Rear shell of a drone's camera ball. Origin at the ball's centre, x along the tilt axis, y to the rear.

It turns inside a yoke with 45.5 mm clear radius and cheeks at x = ±33. At +x a motor, 35 mm across, reaches in to x = 18 and is screwed on by four M2.5 on a 16 mm circle. At -x sits a bearing, 24 x 5 mm, its outer face at x = -32. A fixed 2.5 mm pin at 19 mm radius, straight ahead, reaches to x = -30 and must stop the tilt 3 degrees beyond 30 up and 90 down.

Inside is a camera, 28 wide, 44 long, 32 high, centred. Its heat sink, 19 mm wide, enters from behind; the 26 mm high foot ends at y = 22. The front shell joins at y = -23 by four 2.2 mm screws at x = ±14, z = ±25. Outdoors, 100 a year.

Wells, tunnels and a groove open toward three sides. A mould would need slides for them, which 100 a year does not repay, so the shell is printed in PA12 powder. Only the bearing's seat, 24.1 mm for a bonded ring, is milled to size afterwards.

Outside it is an 88 mm sphere with flats at x = ±32, clear of the yoke by 1.5 mm and of the cheeks by 1 mm. The outer wall is 2 mm; inside, walls go down to 1.7 mm beside the heat sink's channel, 1.6 round the motor's well, 1.5 under the groove and 1.4 round the screw tunnels. The motor's well is 36.6 mm wide with a 2 mm floor for its screws.

The pin runs in a groove 3.5 mm wide and 2.5 deep, which allows 126 degrees in all. Two ribs locate the camera with 0.2 mm above and below. Behind it, a 19.6 mm channel and a window 26.6 mm high take the heat sink. Screws for the front shell go down 4.8 mm tunnels from the rear, so none shows in front.

The model, in CadQuery:

```python
"""Ball body."""

import math
import cadquery as cq

LEAD_IN = 0.5
CLEAR = {2.2: 2.5, 2.5: 2.9, 3: 3.4, 4: 4.5, 5: 5.3}  # clearance holes by screw size
BALL_D = 88
BALL_WALL = 2
BALL_FLAT = 32
BALL_SPLIT = -23
BALL_SCREWS, BALL_SCREW_FLOOR = (28, 50), 3
CAMERA = (28, 44, 32)
COOLER_W = 19
COOLER_FOOT = (26, 2.5)
TILT_RANGE = (-30, 90)
OVERRUN = 3
TILT_STOP_R = 19
TILT_GROOVE = (3.5, 2.5)
SMALL_MOTOR = (35, 15, 19, 16)
TILT_FLOOR = 2
CHEEK_IN = 33
TILT_BEARING = (15, 24, 5)
TILT_SEAT_D = 24.1


def polar(r, angle):
    return r * math.cos(math.radians(angle)), r * math.sin(math.radians(angle))


def bolt_circle(d, count=4, first=45):
    return [polar(d / 2, first + 360 / count * k) for k in range(count)]


def corners(w, h):
    return [(sx * w / 2, sy * h / 2) for sx, sy in ((1, 1), (-1, 1), (-1, -1), (1, -1))]


def at_x(x):
    """Sketched in y and z; extrudes toward +x."""
    return cq.Workplane("YZ", origin=(x, 0, 0))


def at_y(y):
    """Sketched in x and z; extrudes toward -y."""
    return cq.Workplane("XZ", origin=(0, y, 0))


TILT_FACE = CHEEK_IN - SMALL_MOTOR[1]
COOLER_SEAT = CAMERA[1] / 2 + COOLER_FOOT[1]


def ball_skin(inset):
    ball = cq.Workplane("XY").sphere(BALL_D / 2 - inset).rotate((0, 0, 0), (0, 1, 0), 90)
    return ball.intersect(cq.Workplane("XY").box(2 * (BALL_FLAT - inset), BALL_D, BALL_D))


skin, lining = ball_skin(0), ball_skin(BALL_WALL)
h, well = CAMERA[2], SMALL_MOTOR[0] / 2 + 0.8

# what stays hollow between the wells, tunnels and ribs
room = (
    lining
    .cut(at_x(TILT_FACE - TILT_FLOOR).circle(well + 1.6).extrude(BALL_FLAT))
    .cut(at_x(TILT_BEARING[2] + 2 - BALL_FLAT).circle(TILT_BEARING[1] / 2 + 2.5).extrude(-BALL_FLAT))
    .cut(at_y(0).pushPoints(corners(*BALL_SCREWS)).circle(3.8).extrude(BALL_D / 2, both=True))
    .cut(at_x(TILT_GROOVE[1] + 1.5 - BALL_FLAT).circle(TILT_STOP_R + 3.2).extrude(-BALL_FLAT))
    .cut(at_y(COOLER_SEAT - BALL_WALL).rect(COOLER_W + 2 * BALL_WALL, BALL_D).extrude(-BALL_D))
    .cut(at_y(0).pushPoints([(0, h + 0.2), (0, -h - 0.2)]).rect(2, h).extrude(BALL_D / 2, both=True))
)

body = (
    skin
    .cut(at_y(BALL_SPLIT).rect(2 * BALL_D, 2 * BALL_D).extrude(BALL_D))
    .cut(room)
    .cut(at_x(TILT_FACE).circle(well).extrude(BALL_FLAT))
    .cut(at_x(TILT_FACE).pushPoints(bolt_circle(SMALL_MOTOR[3])).circle(CLEAR[2.5] / 2).extrude(-TILT_FLOOR))
    .cut(at_x(-BALL_FLAT).circle(TILT_SEAT_D / 2).extrude(TILT_BEARING[2]))
    .cut(at_x(-BALL_FLAT).circle(TILT_BEARING[1] / 2 - 1).extrude(TILT_BEARING[2] + 2))
)
body = body.faces("<X").edges(cq.selectors.RadiusNthSelector(0)).chamfer(LEAD_IN)

screws = at_y(BALL_SPLIT + BALL_SCREW_FLOOR).pushPoints(corners(*BALL_SCREWS))
body = (
    body
    .cut(screws.circle(2.4).extrude(-BALL_D))
    .cut(screws.circle(CLEAR[2.2] / 2).extrude(BALL_SCREW_FLOOR))
)

# channel and window for the heat sink
body = (
    body
    .cut(at_y(COOLER_SEAT).rect(COOLER_W + 0.6, BALL_D).extrude(-BALL_D))
    .cut(at_y(COOLER_SEAT).rect(COOLER_W + 0.6, COOLER_FOOT[0] + 0.6).extrude(BALL_WALL))
)

# the tilt stop runs in this groove
start = 180 - TILT_RANGE[1] - OVERRUN / 2
end = start + TILT_RANGE[1] - TILT_RANGE[0] + OVERRUN
middle = (start + end) / 2
inner, outer = TILT_STOP_R - TILT_GROOVE[0] / 2, TILT_STOP_R + TILT_GROOVE[0] / 2
groove = (
    at_x(-BALL_FLAT)
    .moveTo(*polar(outer, start))
    .threePointArc(polar(outer, middle), polar(outer, end))
    .tangentArcPoint(polar(inner, end), relative=False)
    .threePointArc(polar(inner, middle), polar(inner, start))
    .tangentArcPoint(polar(outer, start), relative=False)
    .close()
    .extrude(TILT_GROOVE[1])
)
body = body.cut(groove)

result = body
```
